Four upright posts carry the top frame of a field machine, and each needs a foot; that makes 200 a year. The post is a 40 mm square tube with a 2.5 mm wall, welded on centrally, with a rib on each face that reaches 28 mm out. The deck below has M8 threads on an 80 mm square round the same centre. In some posts a cable comes down to a socket in the deck: its hexagon is 22 mm over the corners and rises 4 mm, and a 20 mm plug screws onto it. The foot brings down about 600 N, and up to 270 N m on a side slope. It has to come off with hand tools.

The side slope governs here, not the weight. Across the 80 mm bolt square, 270 N m pulls 3.4 kN on two bolts, or 1.7 each, which is little for M8.

The plate bends between bolt and tube, over 20 mm. In 10 mm S235 that gives 3,400 × 20 / 1,667 = 41 MPa even without the ribs, so it stays flat and the bolts stay tight.

At 100 mm square it holds the ribs, which end 48 mm from the centre, and leaves the bolt corners free for a key. Those corners have an 8 mm radius. A 28 mm hole in the middle clears the socket's hexagon by 3 mm and the plug by 4, yet lies inside the tube's 35 mm bore, so the weld keeps its full seat. All four feet have it, which makes them one part. The outline is laser-cut and the 9 mm bolt holes are drilled.

The model, in CadQuery:

```python
"""Post foot."""

import cadquery as cq

CLEAR = {3: 3.4, 4: 4.5, 5: 5.5, 6: 6.6, 8: 9, 10: 11, 12: 13.5}  # thread: clearance hole
BLOCK_T = 10
FOOT, FOOT_BOLTS, FOOT_R, FOOT_HOLE = 100, 80, 8, 28

result = (
    cq.Workplane("XY")
    .box(FOOT, FOOT, BLOCK_T, centered=(True, True, False))
    .edges("|Z")
    .fillet(FOOT_R)
    .faces(">Z")
    .workplane(origin=(0, 0, BLOCK_T))
    .rarray(FOOT_BOLTS, FOOT_BOLTS, 2, 2)
    .hole(CLEAR[8])
    .faces(">Z")
    .workplane(origin=(0, 0, BLOCK_T))
    .hole(FOOT_HOLE)
)
```
